Two push switches have to sit behind an oval opening in a robot's side skirt, 36 wide and 72 high. Measure from the underside of the deck that the part hangs from, and from the body's axis.

Two M4 screws come down through the deck at radius 211, 24 mm each side of the middle. The switches' faces stand at radius 238, their centres 42 and 76 below the deck; the opening's centre is 59 below. Each needs a 16 mm hole with a flat 7 mm from its centre, and reaches 22 inward. Each lead leaves to the same side and needs a flat place for a stuck-on clip, 14 wide and 20 high, 26 from the switch. Behind them runs a tyre, outer face at radius 211, that rises to 16 below the deck. The skirt's inside is at 246. A hard push is 100 N. One per robot, 2,000 a year; guests see it through the opening.

An angle of 3 mm steel, laser cut and folded once, hangs the switches in front of the tyre: a flange under the deck and a leaf down at radius 238. The flange's underside stays 13 mm above the tyre at its highest, and the switches' backs 5 mm outside it.

A push of 100 N on the lower switch, 74.5 mm under the flange's middle, bends the flange with 7,450 N mm. Through its two nut holes 57 mm of width remains, so the stress is 87 MPa.

The leaf is 68 wide because the clips reach 33 mm from the middle. It ends 115 below the deck, 20 past the opening, so guests see only bracket there. For the same reason it is painted black. The switch holes are 16.2 with a flat, which keeps the bodies from turning. Press nuts in 5.5 mm holes take the deck's screws, since nobody could hold a loose nut above the tyre.

CAD program (CadQuery, mm):

```python
"""Switch bracket. The origin is on the body's axis, 195 below the deck's underside; z points up.
The solid is drawn with +y out of the body; the screws and switches are listed with +x outward and turned to suit."""

from math import sqrt
import cadquery as cq

RING_Z = 198
SWITCH_Z = 136
DECK_T = 3
DECK_Z = RING_Z - DECK_T
RING_SCREWS = [(side * x, y) for x, y in ((24, -211), (150, -150), (211, -24)) for side in (-1, 1)]
NUT_HOLE = {3: 4.5, 4: 5.5, 5: 6.5}
SWITCH_X = 238
SWITCH_PITCH = 34
SWITCH_D = 16
SWITCH_FLAT = 7
SWITCH_DEPTH = 22
FLAT_T = 3

SWITCH_SCREWS = [(RING_SCREWS[-1][0], side * RING_SCREWS[-1][1]) for side in (1, -1)]
SWITCHES = [(SWITCH_X, 0, SWITCH_Z + k * SWITCH_PITCH / 2) for k in (1, -1)]


def switch_barrel(play=0):
    """What a 16 mm switch has behind the panel's face; the flat keeps it from turning."""
    r, flat = (SWITCH_D + play) / 2, SWITCH_FLAT + play / 2
    h = sqrt(r**2 - flat**2)
    return (
        cq.Workplane("XZ")
        .moveTo(flat, h)
        .threePointArc((-r, 0), (flat, -h))
        .close()
        .extrude(SWITCH_DEPTH)
    )


# Sheet bent at an inside radius of one thickness
bracket = (
    cq.Workplane("YZ")
    .moveTo(SWITCH_X - 38, DECK_Z)
    .lineTo(SWITCH_X - 2 * FLAT_T, DECK_Z)
    .tangentArcPoint((SWITCH_X, DECK_Z - 2 * FLAT_T), relative=False)
    .lineTo(SWITCH_X, SWITCH_Z - 56)
    .lineTo(SWITCH_X - FLAT_T, SWITCH_Z - 56)
    .lineTo(SWITCH_X - FLAT_T, DECK_Z - 2 * FLAT_T)
    .tangentArcPoint((SWITCH_X - 2 * FLAT_T, DECK_Z - FLAT_T), relative=False)
    .lineTo(SWITCH_X - 38, DECK_Z - FLAT_T)
    .close()
    .extrude(34, both=True)
)

bracket = bracket.cut(
    cq.Workplane("XY", origin=(0, 0, DECK_Z))
    .pushPoints([(y, x) for x, y in SWITCH_SCREWS])
    .circle(NUT_HOLE[4] / 2)
    .extrude(-FLAT_T)
)

for x, y, z in SWITCHES:
    bracket = bracket.cut(switch_barrel(0.2).translate((-y, x, z)))

result = bracket
```
